A drone's arm folds down about this pin. The pin joins a fork on the hub to the arm's tongue.

- Fork: 42 mm wide outside, 30.2 mm gap, both ears bored 6.0 mm in line.
- Tongue: centred in the gap, with two polymer bushes of 6 mm bore. Each bush is 10 mm long and ends 0.1 mm short of the fork's inner face.
- Load: 2.1 kN across the pin in a hard landing, 1.7 kN in flight at full thrust.
- Motion: the arm swings 90 degrees by hand at each set-up.
- The pin must not wander out in vibration, yet come out in the field with hand tools so that an arm can be changed.
- Outdoor use in rain, without grease.
- 480 a year.

Bending decides the material. Half the landing load, 1,050 N, acts about 8 mm from the middle of each fork ear, which gives some 400 MPa in a 6 mm pin. Annealed stainless would yield at that. I take 420 stainless, turned, hardened to 48 HRC and then ground. It resists rain, and the hard ground surface suits polymer bushes that run dry.

The diameter is 5.97 mm, so the pin slides into the 6.0 mm bores by hand. A head 9 mm across and 1.5 mm thick stops it on one side. On the other, a groove of 5 mm diameter takes a standard retaining clip. The groove starts 42.1 mm under the head, just outside the 42 mm fork, so it lies clear of the loaded length. The pin runs on to 45 mm, which gives the clip a shoulder, and ends in a 0.5 mm chamfer that finds the far bore.

The model, in FreeCAD:

```python
"""Hinge pin."""

import FreeCAD as App
import Part
from FreeCAD import Vector

LEAD = 0.5  # lead-in chamfer
BLOCK_W = 42
PIN_D = 6
PIN_PLAY = 0.03

PIN_R, PIN_L = (PIN_D - PIN_PLAY) / 2, BLOCK_W + 3
PIN_PROFILE = [(0, 1.5), (4, 1.5), (4.5, 1), (4.5, 0), (PIN_R, 0), (PIN_R, -BLOCK_W - 0.1), (2.5, -BLOCK_W - 0.1), (2.5, -BLOCK_W - 0.85), (PIN_R, -BLOCK_W - 0.85),
               (PIN_R, LEAD - PIN_L), (PIN_R - LEAD, -PIN_L), (0, -PIN_L)]  # groove for DIN 6799 5

points = [Vector(x, 0, z) for x, z in PIN_PROFILE]
profile = Part.Face(Part.makePolygon(points + points[:1]))

result = profile.revolve(Vector(0, 0, 0), Vector(0, 0, 1), 360)
Part.show(result)
```
